Design the wheel centre that joins a small gear motor's shaft to a rubber tyre on a classroom robot; 6,000 are needed a year. With z = 0 at the tyre's inner face and z outward, the shaft is 5.4 mm in diameter with flats 3.7 mm apart from z = -1.8 to its end at z = 6.2, the gearbox face lies at z = -2.7, and a nub 12 mm off the axis reaches z = -0.7. The tyre is 10 mm wide with a 30.2 mm bore and, at mid-width, a groove in the bore 2 mm wide and 0.6 mm deep; it is stretched on by hand and must not creep off; the wheel carries up to 11 N and 0.08 N m, is pushed on by a pupil without tools, and must stay on.

At 6,000 a year a small mould pays, and ABS gives a little under a press fit.

The socket clears the shaft by 0.1 mm, so the two flats drive. At 0.08 N m each contact takes about 30 N, roughly 2 MPa. Four crush ribs, 0.5 mm wide, grip by 0.2 mm at the shaft's end and hold the wheel on. The socket widens toward its mouth for draft, and a cone leads the shaft in.

The boss starts at z = -1.5 for more length on the flats, and still clears the gearbox by 1.2 mm. A 1.5 mm disc closes the outer side, and six ribs tie boss to rim.

The rim is 31 mm in diameter, which stretches the tyre by 0.8 mm. A ridge 0.6 mm high at mid-width keeps the tyre from walking off. The mould parts on that ridge, where the tyre hides the line.

CAD program (build123d, mm):

```python
"""Hub. z runs outward from the tyre's inner face."""

import math
from build123d import *

DRAFT, CORE_DRAFT = 0.75, 0.55  # moulded walls; moulded holes and shafts, degrees
SHUT_OFF = 5  # sets the fall of the ridge's crest, taken over half the ridge's width, degrees
TYRE_W = 10
RIM_D = 31
RIM_WALL = 1.5
RIDGE_H = 0.6
RIDGE_W = 2
HUB_BOSS_D, HUB_BOSS_OUT, HUB_RIBS, HUB_RIB_T, HUB_RIB_END, HUB_CORE = 8.4, 1.5, 6, 1.1, 2, 3.2
SLIP = 0.1
CRUSH = 0.2
CRUSH_RIB = 0.5
WHEEL_X = 49
GEARBOX_W = 18.8
SHAFT_D = 5.4
SHAFT_FLATS = 3.7
SHAFT_L = 36.6
BLOCK_T = 5
BLOCK_X = 25
GEARBOX_X = BLOCK_X + BLOCK_T / 2 + GEARBOX_W / 2
BOTTOM = (Align.CENTER, Align.CENTER, Align.MIN)
TOP = (Align.CENTER, Align.CENTER, Align.MAX)


def lean(height, degrees=DRAFT):
    return height * math.tan(math.radians(degrees))


def shaft_end_section(less=0):
    """The TT shaft's end, with its two flats."""
    with BuildSketch() as section:
        Circle((SHAFT_D - less) / 2)
        Rectangle(2 * SHAFT_D, SHAFT_FLATS - less, mode=Mode.INTERSECT)
    return section.sketch


def rim_line(less=0):
    """The rim's outside from its inner end to its outer, as (r, z); the ridge keeps the tyre on."""
    r, low, high = RIM_D / 2 - less, (TYRE_W - RIDGE_W) / 2, (TYRE_W + RIDGE_W) / 2
    end, flank = r - lean(low, 2 * DRAFT), r + RIDGE_H - lean(RIDGE_W / 2, SHUT_OFF)
    return [(end, 0), (r, low), (flank, low + 0.4), (r + RIDGE_H, TYRE_W / 2), (flank, high - 0.4), (r, high), (end, TYRE_W)]


def hub_socket(length):
    """Takes the TT shaft's end at z = 0, and widens downward: the flats drive, and a crush rib on each of its four sides keeps the wheel on."""
    def drafted(less):
        with BuildPart() as taper:
            for depth in (length, 0):
                with BuildSketch(Plane.XY.offset(-depth)):
                    add(shaft_end_section(less - 2 * lean(depth, CORE_DRAFT)))
            loft(ruled=True)
        return taper.part

    with BuildPart() as socket:
        add(drafted(-SLIP))
        with PolarLocations(0, 2, angular_range=180):
            Box(2 * SHAFT_D, CRUSH_RIB, length, align=TOP, mode=Mode.SUBTRACT)
        add(drafted(CRUSH))
    return socket.part


disc, inside = TYRE_W - RIM_WALL, RIM_D / 2 - RIM_WALL
shaft_end = GEARBOX_X + SHAFT_L / 2 - WHEEL_X
with BuildPart() as hub:
    with BuildSketch(Plane.XZ):
        Polygon(*rim_line(), (0, TYRE_W), (0, -HUB_BOSS_OUT), (HUB_BOSS_D / 2, -HUB_BOSS_OUT), (HUB_BOSS_D / 2 + lean(disc + HUB_BOSS_OUT), disc),
                (inside - lean(disc), disc), (inside, 0), align=None)
    revolve(axis=Axis.Z)
    with BuildPart(mode=Mode.PRIVATE) as rib:
        with BuildSketch(Plane.YZ.offset(HUB_BOSS_D / 2 - 0.5)):
            root = HUB_RIB_T / 2 + lean(disc - HUB_RIB_END)
            Polygon((-HUB_RIB_T / 2, HUB_RIB_END), (HUB_RIB_T / 2, HUB_RIB_END), (root, disc), (-root, disc), align=None)
        extrude(amount=inside - HUB_BOSS_D / 2 + 1)
    with PolarLocations(0, HUB_RIBS):
        add(rib.part)
    add(Pos(0, 0, shaft_end) * hub_socket(shaft_end + HUB_BOSS_OUT), mode=Mode.SUBTRACT)
    with Locations((0, 0, shaft_end)):
        Cylinder(HUB_CORE / 2, disc - shaft_end, align=BOTTOM, mode=Mode.SUBTRACT)
    with Locations((0, 0, -HUB_BOSS_OUT)):
        Cone(SHAFT_D / 2 + 0.4, SHAFT_FLATS / 2 - 0.2, 0.8, align=BOTTOM, mode=Mode.SUBTRACT)

result = hub.part
```
